Cups stand and warm on this roof of an espresso machine, with a load of 15 N, while a heater and mains wiring lie below it. It closes the space between side panels 280.6 mm apart, from the control panel's back, 85 mm behind the machine's front, to a rear cover whose faces lie at 300 and 302.5 mm and which offers, on pads 2 mm proud of its front face, two screw places 100 mm either side of the centre, 9 mm below the roof's surface. Four ribs on the control panel reach under the roof's front edge and carry it. A bean hopper, which the user turns to read its scale, comes up 79 mm left of the centre and 210 mm behind the front; it is 84 mm across at the surface and widens upward at 35° from the vertical. Spilt water must reach neither the grinder nor the seams, but run off behind the rear cover; 60,000 a year.

Heat and mains wiring underneath lead me to flame-retardant PC-ABS, injection-moulded 2.5 mm thick.

Rims 1.6 mm high run along the front and both sides. The back is open and ends in an eave 1.5 mm beyond the rear cover, so water leaves there. Round the hopper's 86 mm hole stands a 3 mm kerb, higher than the rims. It stops only water that lies on the roof: level with the kerb's top the hopper is 88 mm across and the kerb 91 mm inside, so water that runs down the hopper's own side still comes in through the hole, above the grinder and the wiring. No kerb can catch that, so I ask the hopper's designer for a drip lip round the hopper, 104 mm across, 1.5 mm thick and hanging 5 mm down. It ends some 9 mm above the roof, so the hopper still turns and lifts clear of the kerb. The lip is 101 mm across inside and the kerb 95 mm at its foot, so drops land 3 mm or more outside the kerb and run off at the back. The roof keeps the grinder and the wiring dry only together with this lip, and mustn't go into production without it. Nine ribs, 1 mm high, lift the cups out of the wet.

A flat plate 280 mm wide has a second moment of 280 × 2.5³ / 12 = 365 mm⁴. A rib 11.5 mm deep under each side edge raises that about sevenfold, to some 2,500 mm⁴.

Two tongues slip under the control panel. At the back, two lugs take screws from behind, so no screw hole opens upward. A shallow groove in front of the hopper is the index for its scale.

CAD program (FreeCAD, mm):

```python
"""Top cover. Water spilt on it is kept from the hopper's hole and the seams, and runs off the eave behind the rear cover."""

from math import radians, tan

import FreeCAD as App
import Part
from FreeCAD import Vector

WALL, THICK = 2.5, 3  # covers; pieces that carry load
DRAFT = 0.6
MIDDLE = [(0, 0)]
PILOT = 2.8
X_AXIS, Z_AXIS = Vector(1, 0, 0), Vector(0, 0, 1)


def pair(x, y):
    return [(-x, y), (x, y)]


INNER = 140
TOP_Z = 347
REAR_Y = 300
TOP_SCREWS, TOP_SINK, TOP_CORE = pair(100, 338), 2, 4.8  # x, z: through the rear cover, with sunk heads
TILT = 12
PANEL = App.Placement(Vector(0, 54, 297), App.Rotation(X_AXIS, 90 - TILT))
BEZEL_HIGH = 55.5
BEZEL_DEPTH = 20
HOPPER_X = -79
HOPPER_Y = 210


def post(spots, d, z0, z1, draft=DRAFT, plane=App.Placement()):
    """Round bosses or cores, d across at z0 and drafted toward z1."""
    h = abs(z1 - z0)
    posts = Part.makeCompound([
        Part.makeCone(
            d / 2, d / 2 - h * tan(radians(draft)), h, Vector(x, y, z0), Vector(0, 0, z1 - z0)
        )
        for x, y in spots
    ])
    posts.Placement = plane
    return posts


def pilot(plane, spots, mouth, end):
    """Cored holes for the tapping screws."""
    return post(spots, PILOT, mouth, end, plane=plane)


def wedge(w, l, h, inset_x, inset_y):
    """Block on the XY plane, w by l at its foot, with each side leaning in by its inset."""
    x, y = w / 2, l / 2
    x2, y2 = x - inset_x, y - inset_y
    return Part.makeWedge(-x, 0, -y, -y2, -x2, x, h, y, y2, x2).rotated(Vector(), X_AXIS, 90)


def block(spots, w, l, z0, z1, r=0, draft=DRAFT):
    """Ribs, pads or pockets, w by l at z0 and drafted toward z1."""
    h = abs(z1 - z0)
    inset = h * tan(radians(draft))
    if r:
        x, y = w / 2 - r, l / 2 - r
        corner = Part.makeCone(r, r - inset, h, Vector(), Z_AXIS, 90)
        corners = [
            corner.rotated(Vector(), Z_AXIS, angle).translated(Vector(cx, cy, 0))
            for angle, cx, cy in [(0, x, y), (90, -x, y), (180, -x, -y), (270, x, -y)]
        ]
        along = wedge(w, 2 * y, h, inset, 0)
        across = wedge(2 * x, l, h, 0, inset)
        solid = along.multiFuse([across] + corners).removeSplitter()
    else:
        solid = wedge(w, l, h, inset, inset)
    if z1 < z0:
        solid = solid.rotated(Vector(), X_AXIS, 180)
    return Part.makeCompound([solid.translated(Vector(x, y, z0)) for x, y in spots])


bezel_back = PANEL.multVec(Vector(0, BEZEL_HIGH, -BEZEL_DEPTH))
front, back = bezel_back.y + 0.2, REAR_Y + WALL + 1.5
middle, lug = (front + back) / 2, REAR_Y - TOP_SINK

cover = (
    block([(0, middle)], 2 * INNER, back - front, -WALL, 1.6)
    .cut(block([(0, middle + 5)], 2 * INNER - 4, back - front + 6, 1.6, 0, 4, 20))
    .fuse(block(pair(INNER - 1.2, middle), 1.8, back - front - 20, -WALL, -14))
    .fuse(block([(55, y) for y in range(120, 290, 20)], 130, 3, 0, 1, 1, 20))  # ribs on which cups warm
    .fuse(post([(HOPPER_X, HOPPER_Y)], 95, 0, THICK, 5))  # kerb; the hopper still lacks the drip lip, 101 across inside, that must hang outside it
    .cut(post([(HOPPER_X, HOPPER_Y)], 91, THICK, 0, 5))
    .cut(post([(HOPPER_X, HOPPER_Y)], 86, 0, -WALL))
    .cut(block([(HOPPER_X, HOPPER_Y - 66)], 1.5, 14, 0, -0.4))  # index of the grind scale
    .fuse(block(pair(75, front), 24, 8, -WALL, -WALL - 1.8))  # tongues under the control panel
)
for x, z in TOP_SCREWS:
    screw = App.Placement(Vector(x, lug, z - TOP_Z), App.Rotation(X_AXIS, 90))
    cover = (
        cover.fuse(block([(x, lug - 5.5)], 6.8, 11, -WALL, z - TOP_Z - 3.4))
        .cut(pilot(screw, MIDDLE, -1, 12))
        .cut(pilot(screw, [(0, TOP_CORE)], -1, 9.5))  # cores out the lug
    )

result = cover.removeSplitter()
Part.show(result)
```
